Design the fixed pin on which an intermediate gear turns, inside an oil-filled aluminium gear case. Eight are needed a year.

All positions count from the face of the case's boss. The boss has a 36 mm hole, 27 deep. The gear is 50 wide and runs on two drawn-cup needle bearings for a 40 mm shaft, 20 wide, flush with its ends; they have no inner rings. A 40 x 60 x 3.5 thrust washer lies on each side of it. The lid's inner face is at 76, with a 40 mm hole 15 deep, and goes on last. The gear may float about 1 mm endwise.

The gears above and below push the same way. With the brake holding, the pin takes 62 kN across, shared by both bearings. The gear turns slowly, both ways.

Needles run straight on this pin, so its surface has to be a bearing race. I turn it from 16MnCr5, case-harden it to 60 HRC and grind the seats.

The foot is 36.06 mm, a 0.06 press in the boss. The running seat is 39.98 mm, and the step between them stops the pin on the boss face. A 56 mm collar begins at 58. Gear and washers take 57, which leaves 1 mm of float. The collar ends at 75.5, just short of the lid, and a 39.96 mm end slides 14 mm into the lid's hole.

With both ends held, the lid's side takes 0.44 × 62 = 27 kN. At the outer bearing's middle, 39 mm away, that bends the 40 mm section with 168 MPa. On the lid's aluminium it presses with 27,000 / (40 × 14) = 48 MPa.

The pin goes in through washers and gear, so one piece both carries and retains them.

CAD program (build123d, mm):

```python
"""Idler pin. z counts from the outside of the case's floor, so the boss face is at z = 52."""

import math
from build123d import *

SLIP = 0.04
TIGHT = 0.06  # on a pressed pin's diameter
CASE_T, LID_T = 150, 22
TUB_H = CASE_T - LID_T
CASE_FLOOR = 25
BOSS_TOP = 52
GEAR_Z, GEAR_W = 56, 50
IDLER_PIN, IDLER_FOOT, IDLER_COLLAR, PIN_PLAY = 40, 36, 56, 0.02  # the pin, its pressed end and its collar


def profile(points, edge=0.5):
    """The half section of a turned piece from (diameter, z) corners. Outside corners get a chamfer: edge, or a corner's third figure."""
    corners = [Vector(p[0] / 2, p[1]) for p in points]
    sense = sum(a.cross(b).Z for a, b in zip(corners, corners[1:] + corners[:1]))
    path = []
    for k, here in enumerate(corners):
        before, after = (here - corners[k - 1]).normalized(), (corners[(k + 1) % len(corners)] - here).normalized()
        size = points[k][2] if len(points[k]) > 2 else edge
        square = here.X > 0 and before.cross(after).Z * math.copysign(1, sense) > 0.99
        path += [here - before * size, here + after * size] if square and size else [here]
    return Face(Wire.make_polygon([(p.X, 0, p.Y) for p in path]))


collar, top = GEAR_Z + GEAR_W + 4, TUB_H + 14
with BuildPart() as pin:
    revolve(profile([(0, CASE_FLOOR + 1), (IDLER_FOOT + TIGHT, CASE_FLOOR + 1, 1), (IDLER_FOOT + TIGHT, BOSS_TOP), (IDLER_PIN - PIN_PLAY, BOSS_TOP), (IDLER_PIN - PIN_PLAY, collar), (IDLER_COLLAR, collar),
                     (IDLER_COLLAR, TUB_H - 0.5), (IDLER_PIN - SLIP, TUB_H - 0.5), (IDLER_PIN - SLIP, top, 1), (0, top)]), Axis.Z)

result = pin.part
```
